- Holds the foot of a sprung boom strut to the aft face of a yacht's mast, and carries its upright swivel.
- Datum: the swivel axis, at the bracket's mid-height.
- Swivel: a barrel 22 mm across and 66 mm long, which needs about 2 mm of end play. It turns on an M8 bolt with 77.5 mm of plain shank under the head; a lock nut, run up snug, ties both ends of the bracket together.
- Mast: two screws 20 mm above and below the datum, M6 or M8 depending on the mast. Their heads, 3.3 mm high on the M6, lie behind the barrel.
- Load, without yielding: 1.9 kN down and 2.3 kN level, shared by the two ends. The level part points at the mast, or up to 80 degrees to either side.
- Salt spray. 1,500 a year.

The barrel needs support above and below, so the bracket is a U of 5 mm stainless 316 sheet, laser cut and bent. It is 78 mm high outside and 68 mm inside: the barrel keeps 2 mm of play, and the plain shank reaches into both ears.

The web's inner face is 17 mm from the axis. That leaves 17 − 11 − 3.3 = 2.7 mm between barrel and M6 heads.

Each ear takes half the downward load: 965 N × 19.5 mm = 18.8 Nm. At 36 mm wide, the web through a mast hole has 115 mm³ of section modulus, so it sees 163 MPa, against 205 MPa at yield. At the lower bend the level thrust adds bending of its own, which leaves little margin.

The bends have a 6.5 mm inside radius, over one thickness. All four holes lie near them and are drilled after bending, so that they stay round and the ears' holes line up. At 8.4 mm they pass M8, and M6 under a flanged head. A sideways thrust also twists the web; to be tested.

The model, in CadQuery:

```python
"""Mast bracket."""

import cadquery as cq

M8_CLOSE = 8.4
BRACKET_H, BRACKET_W, BRACKET_T, BRACKET_BEND_R, BRACKET_BACK = 78, 36, 5, 6.5, 22
EAR_REACH, EAR_R, MAST_PITCH = 17, 10, 40
MAST_HOLES = [-MAST_PITCH / 2, MAST_PITCH / 2]

depth = EAR_REACH + BRACKET_BACK

inside = (
    cq.Workplane("XY")
    .box(depth - BRACKET_T, BRACKET_W, BRACKET_H - 2 * BRACKET_T, centered=(False, True, True))
    .edges("|Y and >X")
    .fillet(BRACKET_BEND_R)
    .translate((-EAR_REACH, 0, 0))
)

bracket = (
    cq.Workplane("XY")
    .box(depth, BRACKET_W, BRACKET_H, centered=(False, True, True))
    .edges("|Y and >X")
    .fillet(BRACKET_BEND_R + BRACKET_T)
    .translate((-EAR_REACH, 0, 0))
    .cut(inside)
    .edges("|Z and <X")
    .fillet(EAR_R)
)

bracket = bracket.faces(">Z").workplane(origin=(0, 0, 0)).hole(M8_CLOSE)
bracket = (
    bracket.faces(">X")
    .workplane(origin=(0, 0, 0))
    .pushPoints([(0, z) for z in MAST_HOLES])
    .hole(M8_CLOSE)
)

result = bracket
```
